Between the magnet sets of a motor's rotor, two steel cores of opposite polarity face each other 3 mm apart. I need a spacer for that gap that doesn't let flux across. The cores are 48 mm across with teeth 1 mm deep, and their rims are ground after everything has been bonded together on the shaft. The shaft's seat is 21.95 mm. The cores are keyed to it, so the spacer carries no torque, only the light clamp while the adhesive cures. It does set the cores' spacing and squareness. 60,000 a year.

Steel here would join a north core to a south one and short the magnets, so the spacer is aluminium. It is a flat ring stamped from 3 mm 5052 sheet: the sheet's own thickness sets the gap, and its parallel faces keep the cores square without any machining.

The outside is 45 mm. The tooth roots lie on 46 mm, so the ring stays 0.5 mm below them and the grinding wheel never touches aluminium. The bore is 22.2 mm, loose by 0.25 mm on the shaft, because the ring needn't be centred well and should slide on without scraping off the adhesive. With no torque to carry it needs no key. Tumbling takes off the burr, which would otherwise hold the cores apart.

The part in FreeCAD (millimetres):

```python
"""Separator."""

import FreeCAD as App
import Part
from FreeCAD import Vector

SEPARATOR_T = 3
RING_D = 45
RING_BORE = 22.2
thickness = SEPARATOR_T

ring = Part.makeCylinder(RING_D / 2, thickness)
bore = Part.makeCylinder(RING_BORE / 2, thickness)

result = ring.cut(bore)
Part.show(result)
```
